Four flat rechargeable cells lie in the battery of a leg brace, two side by side and two high. Together they cover 34.2 x 48 mm. Between their top and the flat inside of the lid there are 1.5 mm.

The cells must not rattle when the wearer walks, and they swell a little with age, so that gap may not be filled with anything hard. Each cell weighs 17 g. Connecting strips and wires are fixed to the short ends of the stack and need their room. The lid is glued on for good. Temperatures run from -10 to +45 °C.

Find something to hold the cells down. 100 packs a year, one piece in each.

The filling has to press lightly and still give way, which is what soft foam does. A sheet 2 mm thick in the 1.5 mm gap is squeezed by a quarter. That holds the 68 g of cells, and the foam can be pressed flatter when they swell.

It measures 28 x 32 mm, centred on the stack. That leaves 8 mm free at each short end for strips and wires, and 3 mm at the sides. It lies across the joint between the two upper cells, so one piece holds both stacks.

It is cut by laser from sheet, with 2 mm corners, and stuck to the lid, so that it cannot creep toward the strips and wires.

CAD program (build123d, mm):

```python
"""Cell pad."""

from build123d import *

CELL_PAD = (28, 32, 2)


def patch(x0, x1, y0, y1, r=0):
    """A rectangle given by its sides."""
    with BuildSketch() as sketch:
        with Locations(((x0 + x1) / 2, (y0 + y1) / 2)):
            RectangleRounded(abs(x1 - x0), abs(y1 - y0), r) if r else Rectangle(abs(x1 - x0), abs(y1 - y0))
    return sketch.sketch


def slab(sketch, z0, z1):
    """A sketch extruded between two levels."""
    with BuildPart() as part:
        extrude(sketch.moved(Pos(0, 0, z0)), amount=z1 - z0, dir=(0, 0, 1))
    return part.part


def cell_pad_plan():
    return patch(-CELL_PAD[0] / 2, CELL_PAD[0] / 2, -CELL_PAD[1] / 2, CELL_PAD[1] / 2, 2)


with BuildPart() as pad:
    add(slab(cell_pad_plan(), 0, CELL_PAD[2]))

result = pad.part
```
